Gas for the strongest burner of a hob has to get from its valve to the burner cup: 0.14 l/s of natural gas at 1 kPa, with a loss of no more than 50 Pa.

Both ends are compression joints for 8 mm tube, M14 x 1. The tube goes 6 mm into each socket, and the nut reaches 4 mm beyond the socket's mouth. Put the origin at the bottom of the valve's socket. The tube leaves it toward the rear (+y). The bottom of the cup's socket is 67 mm to the right, 111 mm back and 39.3 mm up, and the tube enters it vertically from below.

The chassis is warm, up to about 110 °C at the cup, and dry. The cup may shift by 1.5 mm until it is screwed down. 4,000 a year.

Aluminium 3003-H14 bends cleanly, is soft enough for the sleeves to grip, and gives a little when the cup shifts. The joints fix the outside at 8 mm; a 1 mm wall leaves a 6 mm bore.

The gas moves at 0.14 l/s / 28 mm² = 5 m/s. Over some 200 mm and two bends I estimate a loss of 20 to 30 Pa, inside the limit.

The route follows the axes: back, across, then up. That makes two right-angle bends, both with a 24 mm radius, three diameters, so one tool on a CNC bender does the job without flattening the tube.

The straight between the bends is 19 mm. At the cup 15 mm of straight remains: 6 mm in the socket and 9 mm outside, where the nut needs 4. The long straight, 87 mm, lies at the valve.

The part in CadQuery (millimetres):

```python
"""Large tube, drawn in its place in the hob: the bottom of the valve's socket, the brief's origin, lies at (-267, 82, 87).
x points right, y to the rear and z up."""

import cadquery as cq

T = 1  # sheet of the hob's case and pan; it cancels out of the cup's height
WELL_FRONT = 50
WELL_REAR = 600
MIDDLE = (WELL_FRONT + WELL_REAR) / 2
LEDGE_Z = 191
KNOB_XS = (-267, -158, 158, 267)
KNOB_Z = 87
BURNER_X, BURNER_Y = 200, 132
PAN_DEPTH = 35
SEAT_H = 3
SEAT_Z = LEDGE_Z + T - PAN_DEPTH + SEAT_H
BURNERS = {
    "large": (-BURNER_X, MIDDLE - BURNER_Y),
    "simmer": (-BURNER_X, MIDDLE + BURNER_Y),
    "medium": (BURNER_X, MIDDLE + BURNER_Y),
    "rapid": (BURNER_X, MIDDLE - BURNER_Y),
}
CUP_DEPTH = 18
CUP_FLOOR = 2.5
CUP_BOSS = 5
SQUEEZED = 1.2
CUP_Z, CUP_UNDER = SEAT_Z - T - SQUEEZED, -CUP_DEPTH - CUP_FLOOR
TUBE_D, TUBE_WALL, TUBE_BEND, TUBE_SOCKET, TUBE_SWEEP = 8, 1, 24, 6, 60
NIPPLE_L = 12
CUP_END = CUP_UNDER - CUP_BOSS - NIPPLE_L
VALVE_Y = 30
BARREL_L = 46


def tube_path(burner):
    """From the valve's socket to the cup's."""
    x, y = BURNERS[burner]
    valve = KNOB_XS[list(BURNERS).index(burner)]
    corner = y if y < MIDDLE else y - TUBE_SWEEP
    return [(valve, VALVE_Y + BARREL_L + NIPPLE_L - TUBE_SOCKET, KNOB_Z), (valve, corner, KNOB_Z), (x, y, KNOB_Z),
            (x, y, CUP_Z + CUP_END + TUBE_SOCKET)]


burner = "large"

points = tube_path(burner)
path = cq.Wire.makePolygon([cq.Vector(*point) for point in points]).fillet(TUBE_BEND)

result = (
    cq.Workplane("ZX", origin=points[0])
    .circle(TUBE_D / 2)
    .circle(TUBE_D / 2 - TUBE_WALL)
    .sweep(path)
)
```
